Across the top of our sifting trailer we need a member to carry the lid's hinges. It spans the 1,000 mm between the frame's side rails, with its top flush with theirs.

Measured from its middle, the hinges take M4 screws from above at ±309 and ±353 mm, all on the member's centreline. A 2 mm top sheet lies between, and the screws come out for service. The ears of a litter chute hang from the member's rear and under faces at ±490.

Litter passes beneath on its way to the tray, so stay under 20 mm deep; fore and aft you have 40 mm. Someone will lean on it: allow 300 N at the middle. There is wet sand below and salt everywhere. One per trailer, 20 trailers a year.

Depth is what the litter needs and strength is what the leaning hand needs, so I lay a rectangular tube flat: 30 mm wide, 15 deep, 1.5 wall, in S235 to weld to the rails and the chute. It is sawn to 1,000 mm.

With 300 N at mid-span and the ends taken as free to turn, the moment is 75 N m. The flat section has roughly 570 mm³, so about 130 MPa. The welded ends will lower that, and yield is 235.

The hinge screws come in and out, and 1.5 mm of wall is too thin for an M4 thread. Four 6 mm holes on the top's centreline therefore take rivet nuts. These must be open ones, at most 12 mm long before setting: from the top face to the tube's inner floor is only 13.5 mm, and a closed M4 nut is some 15 mm or more until it is set. Sealant on the screws, renewed whenever they come out, keeps water out of the tube. The 30 mm width gives the screws 15 mm to either edge. It is powder coated with the frame, threads masked.

CAD program (CadQuery, mm):

```python
"""Hinge tube."""

import cadquery as cq

RIVET_NUT_HOLE = 6
TUBE = 30
TUBE_WALL = 1.5
TRAILER_X = 530
INSIDE_X = TRAILER_X - TUBE
HINGE_TUBE_H = 15
HINGE_X = 331
HINGE_HOLES = (22, 16)

HINGE_FIXINGS = [s * HINGE_X + k * HINGE_HOLES[0] for s in (-1, 1) for k in (-1, 1)]


def flat_tube(height):
    """A shallow tube across the frame, centred on z = 0; y is up."""
    outer = cq.Workplane("XY").box(TUBE, height, 2 * INSIDE_X).edges("|Z").fillet(2 * TUBE_WALL)
    bore = (
        cq.Workplane("XY")
        .box(TUBE - 2 * TUBE_WALL, height - 2 * TUBE_WALL, 2 * INSIDE_X)
        .edges("|Z")
        .fillet(TUBE_WALL)
    )
    return outer.cut(bore)


holes = (
    cq.Workplane("XZ", origin=(0, HINGE_TUBE_H / 2, 0))
    .pushPoints([(0, x) for x in HINGE_FIXINGS])
    .circle(RIVET_NUT_HOLE / 2)
    .extrude(TUBE_WALL)
)
tube = flat_tube(HINGE_TUBE_H).cut(holes)

result = tube
```
